This piece carries the self-levelling head of a wafer stage. Datum: its axis and underside; 0° is right, 90° rear.

- Below: a 60 mm ram with four M5 threads on a 40 mm circle, at 45°. A 6 mm key pin, held tight here, hangs down 42 mm in front of the axis.
- Inside: an inflatable ring, 176 mm mean diameter, pressed to 9 mm wide and 6 mm high. Its 4 mm stem leaves downward at 135°.
- Three pins at radius 88, at 90°, 225° and 315°, press the ring with 22 mm feet. Their soles stand at 13 mm and may sink 1 mm, no more.
- Above: a 3 mm cover ring at 15 mm. Through it, two M4 screws per pin reach 6 mm down, at 73.5 mm along the pin's radius and 8.5 mm to each side.
- In front: inductive switches that see the rim, faces 104 mm from the axis, range 2 mm.

One pin carries up to 75 N. Clean room; 50 a year.

Nearly everything is round about one axis, so I turn it from a sawn disc of 6061 and mill the rest. A 206 mm diameter puts the rim 1 mm from the switches.

The body is 15 mm high, up to the cover. The ring lies in a groove 10 mm wide and 8 mm deep, which leaves a 7 mm floor. At each pin a 23 mm pocket goes down to 12 mm, so its floor stops the foot after exactly 1 mm.

The ram's screws sit in counterbores 6 mm deep, with 9 mm of metal under their heads. The key pin presses into a 5.98 mm hole through the full thickness. Six blind M4 threads take the guides' screws, and a 5 mm hole lets the stem out.

Bending is slight: 75 N x 58 mm from the ram's edge, on a strip 60 mm wide and 15 mm thick, gives about 2 MPa. Anodising keeps it clean.

CAD program (CadQuery, mm):

```python
"""Levelling base."""

import cadquery as cq

PITCH = {3: 0.5, 4: 0.7, 5: 0.8, 6: 1, 8: 1.25, 12: 1.75}
CLEARANCE = {3: 3.4, 4: 4.5, 5: 5.5, 6: 6.6, 8: 9, 12: 13.5}
CAP_HEAD = {3: (5.5, 3, 2.5), 4: (7, 4, 3), 5: (8.5, 5, 4), 6: (10, 6, 5), 8: (13, 8, 6), 12: (18, 12, 10)}  # across, high, key


def pair(half, middle=0):
    return (middle - half, middle + half)


def around(angle, x, y=0):
    """The point (x, y) turned about the middle of the base."""
    turn = cq.Location((0, 0, 0), (0, 0, 1), angle)
    return (turn * cq.Location((x, y, 0))).toTuple()[0]


DOWEL_SEAT = 5.98
PIN_TRAVEL = 1
KEY_Y = -42
HEAD_D = 206
HEAD_H = 18
HEAD_BORE = 16
TUBE_COVER_T = 3
HEAD_SCREW = 5
HEAD_SCREW_SINK = 6
PIN_R = 88
AIR_TUBE = (9, 6)
AIR_GROOVE = 11
PIN_FOOT_D = 22
PIN_FOOT = (AIR_TUBE[1] - AIR_GROOVE, 1)
AIR_STEM = around(135, PIN_R)
AIR_STEM_D = 4
PIN_TURNS = (90, 225, 315)
PIN_GUIDE_SCREW = 4
PIN_GUIDE_SCREW_LENGTH = 30
PIN_GUIDE_GRIP = 24

(inner, outer), top, floor = pair(AIR_TUBE[0] + 1, 2 * PIN_R), HEAD_H - TUBE_COVER_T, HEAD_H - AIR_GROOVE
pin_feet = [around(a, PIN_R) for a in PIN_TURNS]
pin_guide_screws = [around(a, PIN_R - 14.5, y) for a in PIN_TURNS for y in pair(8.5)]

# the thread runs two pitches past the tip and the drill two further
pitch = PITCH[PIN_GUIDE_SCREW]
thread_depth = PIN_GUIDE_SCREW_LENGTH - PIN_GUIDE_GRIP + 2 * pitch

result = (
    cq.Workplane("XY")
    .circle(HEAD_D / 2)
    .circle(HEAD_BORE / 2)
    .extrude(top)
    .faces(">Z")
    .workplane(origin=(0, 0, top))
    # air groove
    .circle(outer / 2)
    .circle(inner / 2)
    .cutBlind(floor - top)
    # dowel, pin feet and air stem
    .pushPoints([(0, KEY_Y)])
    .hole(DOWEL_SEAT)
    .pushPoints(pin_feet)
    .hole(PIN_FOOT_D + 1, PIN_TRAVEL - PIN_FOOT[0] - TUBE_COVER_T)
    .pushPoints([AIR_STEM])
    .hole(AIR_STEM_D + 1)
    # head screws
    .polarArray(20, 45, 360, 4)
    .cboreHole(CLEARANCE[HEAD_SCREW], CAP_HEAD[HEAD_SCREW][0] + 1, HEAD_SCREW_SINK)
    # tapped holes for the pin guides
    .pushPoints(pin_guide_screws)
    .hole(PIN_GUIDE_SCREW, thread_depth)
    .pushPoints(pin_guide_screws)
    .hole(PIN_GUIDE_SCREW - pitch, thread_depth + 2 * pitch)
)
```
